- Keeps the outer rings of two angular contact bearings against a shoulder in a robot's wrist.
- Datum: the housing's screw face, z = 0, z outward.
- Outer ring to be held: Ø90, its face at z = −4, in a bore of the same size.
- Housing: six M5 threads, 12 deep, on Ø106; the pocket round them is Ø120.
- A Ø70 shaft nut turns in the middle, z = −4 to 10.
- The next part closes the pocket at z = 15.
- Thrust about 0.8 kN outward, from two bevel gears at their peaks.
- Runs in grease, and comes off when the bearings are renewed.
- 1,500 a year.

The part is a ring with a step, so it is turned from C45 tube and its holes are drilled in a jig. The load is small: 800 / 6 = 133 N for each screw.

A spigot of Ø89.8, 5 mm long, enters the housing's bore and reaches the outer ring. The flange is Ø118 and 6 mm thick, with six Ø5.5 holes. It stands up to 1 mm off the housing, so with 5 mm screw heads it ends at z = 12, clear of the part at 15.

The bore is Ø80. It leaves 5 mm all round the turning nut, and still a flat land 3.3 mm wide, between its chamfers, on the outer ring.

The spigot is 1 mm longer than the ring's nominal depth. Bearings made for pairing may each be up to 0.25 mm narrower than their nominal 20 mm, so the outer ring can lie 0.5 mm deeper than its nominal place. With a 4 mm spigot, even one held to the long side of its length, the flange would then land on the housing with the rings still loose. With 5 mm the spigot bears first: the flange stands 1 mm off the housing with bearings of full width, and 0.5 mm with the narrowest. That half millimetre is left for the tolerances of the housing and of the spacer between the bearings, and no shims need picking when the bearings are renewed.

Because the gap stays open, the screws bend the flange. They are tightened to 1 N m only, and medium-strength thread locker keeps them there. That gives about 1 kN each, so 6 kN on the ring against 0.8 kN of thrust. From the screws to the middle of the land are 10.5 mm, so the flange's section carries 6000 x 10.5 / 2π = 10,000 N mm. Beside a hole that is about 125 MPa, where C45 yields at about 300, and the flange gives by less than 0.1 mm.

The part in CadQuery (millimetres):

```python
"""Bearing retainer. Here z counts from the bevel gears' apex: the housing's screw face, z = 0 in the brief, lies at z = 214."""

import cadquery as cq

CLEARANCE = {4: 4.5, 5: 5.5, 6: 6.6, 8: 9, 10: 11, 12: 13.5, 16: 17.5, 20: 22}  # ISO 273
BEARING = {"6002": (15, 32, 9), "6004": (20, 42, 12), "6302": (15, 42, 13), "6804": (20, 32, 7), "6806": (30, 42, 7), "6906": (30, 47, 9), "6010": (50, 80, 16), "7210": (50, 90, 20),
           "6910": (50, 72, 12), "6912": (60, 85, 13), "25x52": (25, 52, 23), "40x80": (40, 80, 28), "60x110": (60, 110, 34)}  # bore, outside, width: ISO 15, and three spherical roller bearings
LEAD_IN = 0.8  # chamfer at the mouth of a seat and on turned edges

PINION_BEARINGS = (100, 190)  # where each begins
PINION_STACK = PINION_BEARINGS[1] + BEARING["7210"][2]
RETAINER_FACE = PINION_STACK + 4  # the housing's screw face
RETAINER_UNDER = RETAINER_FACE + 1  # the flange's underside: it stays off the housing, even with bearings 0.5 narrower in all, so its screws get 1 N m only
RETAINER_D = 118
RETAINER_THICK = 6

flange = (
    cq.Workplane("XY", origin=(0, 0, RETAINER_UNDER))
    .circle(RETAINER_D / 2)
    .extrude(RETAINER_THICK)
    .edges("%CIRCLE")
    .chamfer(LEAD_IN)
)

spigot = (
    cq.Workplane("XY", origin=(0, 0, PINION_STACK))
    .circle((BEARING["7210"][1] - 0.2) / 2)
    .extrude(RETAINER_UNDER - PINION_STACK)
    .faces("<Z")
    .edges()
    .chamfer(LEAD_IN)
)

result = (
    flange.union(spigot)
    .faces(">Z")
    .workplane(origin=(0, 0, 0))
    .hole(80)
    .edges("%CIRCLE")
    .edges(cq.selectors.RadiusNthSelector(0))
    .chamfer(LEAD_IN)
    .faces(">Z")
    .workplane(origin=(0, 0, 0))
    .polarArray(53, 0, 360, 6)
    .hole(CLEARANCE[5])
)
```
